- Anchors the inner end of the spiral spring in a tool balancer to the spindle, which holds it still or turns it to set the pull.
- Datum: spindle axis.
- Spindle: 14.96 mm across, with a 5 mm wide parallel key, 20 mm long with round ends, standing 2 mm proud. The bushing must slide off, since spring and housing are exchanged as one closed cartridge.
- Spring: strip 40 x 0.8 mm. Its end is hooked inward through 100° with an inner radius of 3.2 mm, and the first coil lies at an inner radius of 15 mm.
- Cartridge: 41.2 mm clear between its end walls, each with a 28 mm centre hole. In the balancer the flanges of two bearing bushes, 24 and 27 mm across, reach in through these holes by 0.3 and 0.2 mm, which leaves 40.7 mm between them. The bushing must not fall out when the cartridge is off the spindle.
- Torque: 5.8 N m in use, 7.5 N m with the spring fully wound, always in one direction.
- Greased, enclosed. 20,000 a year.

Bore, keyway and hook slot all run straight along the axis, so one outline describes the whole part. That is what a sintering press makes in one stroke, with no broaching or milling, and 20,000 a year pays for the tools.

The outside is 30 mm across, the size of the first coil. It is also 2 mm larger than the cartridge's centre holes, so the bushing stays captive. At 40.3 mm long it supports the full strip width and keeps 0.9 mm of end play in the loose cartridge and 0.4 mm between the bush flanges.

The strip's hook lies round a nose of 3.18 mm radius, just inside the strip's own 3.2 mm, so the bend is backed by metal and is not pulled open. The slot leaves about 1.8 mm of wall to the bore at its deepest corner. The keyway is therefore on the opposite side, where it has 5 mm.

The key's flank bears on about 15 x 2 mm: 7,500 N mm / 8.5 mm / 30 mm² = 29 MPa. The 15.06 mm bore slides on the spindle by hand.

The model, in CadQuery:

```python
"""Spring bushing."""

import math

import cadquery as cq

SPINDLE_D = 15
KEY_W = 5
ARBOR_D = 30
ARBOR_L = 40.3
STRIP_T = 0.8
HOOK_BEND = 3.6
FIRST_COIL_R = (ARBOR_D + STRIP_T) / 2

bushing = cq.Workplane("XY").circle(ARBOR_D / 2).circle(SPINDLE_D / 2 + 0.03).extrude(ARBOR_L)

keyway = (
    cq.Workplane("XY")
    .center(-SPINDLE_D / 2, 0)
    .rect(4.6, KEY_W + 0.06)  # DIN 6885
    .extrude(ARBOR_L)
    .edges("|Z")
    .fillet(0.25)
)

nose = HOOK_BEND - STRIP_T / 2 - 0.02  # the spring's inner hook lies round this nose
start, middle, end = [
    (
        FIRST_COIL_R - HOOK_BEND + nose * math.cos(math.radians(a)),
        nose * math.sin(math.radians(a)),
    )
    for a in (-130, -70, -10)
]
hook_slot = (
    cq.Workplane("XY")
    .moveTo(*start)
    .threePointArc(middle, end)
    .lineTo(16, 2)
    .lineTo(16, -4.8)
    .lineTo(start[0] - 0.8, -4.8)
    .lineTo(start[0] - 0.8, start[1])
    .close()
    .extrude(ARBOR_L)
)

bushing = bushing.cut(keyway).cut(hook_slot)
bushing = bushing.edges("|Z").edges("<Y").fillet(0.8)

result = bushing
```
